At the end of its 10 mm working stroke, an air piston would strike a bronze flange metal to metal, up to 100 times a minute. This part cushions that. From the piston's front face, which is flat out to 18.5 mm diameter, the flange is 13 mm away at rest. The flange's flat runs from 13 to 18.5 mm diameter. An 11.92 mm steel rod passes through the middle, and the part must stay against the piston without being fixed to it.

The steady push at the stop is up to 341 N, with harder knocks when a tough cut breaks through. It lives in lightly oiled air. Order quantity is 1,200 a year.

The gap less the stroke leaves 3 mm, so the part is a flat washer cut from 3 mm sheet on a steel-rule die. A moulded ring would need a mould and gain nothing at this shape.

Nitrile rubber stands the oil. The steady load is 341 N on the 122 mm² that faces the flange, or 2.8 MPa, so I take a hard grade, 90 Shore A, to keep the stroke's end well defined.

The 11.6 mm hole is stretched over the 11.92 mm rod and grips it, which keeps the washer against the piston. The outside is 18 mm, just within both flat faces, so neither outer rim cuts into the rubber.

CAD program (OpenSCAD, mm):

```openscad
// Bumper. Rubber washer that cushions the end of the working stroke.

$fn = 96;

// 90 Shore A, stretched over the rod
bumper_d = 18;
bumper_bore = 11.6;
bumper_l = 3;

eps = 0.01;

module bumper() {
    difference() {
        cylinder(d = bumper_d, h = bumper_l);
        translate([0, 0, -eps])
            cylinder(d = bumper_bore, h = bumper_l + 2 * eps);
    }
}

bumper();
```
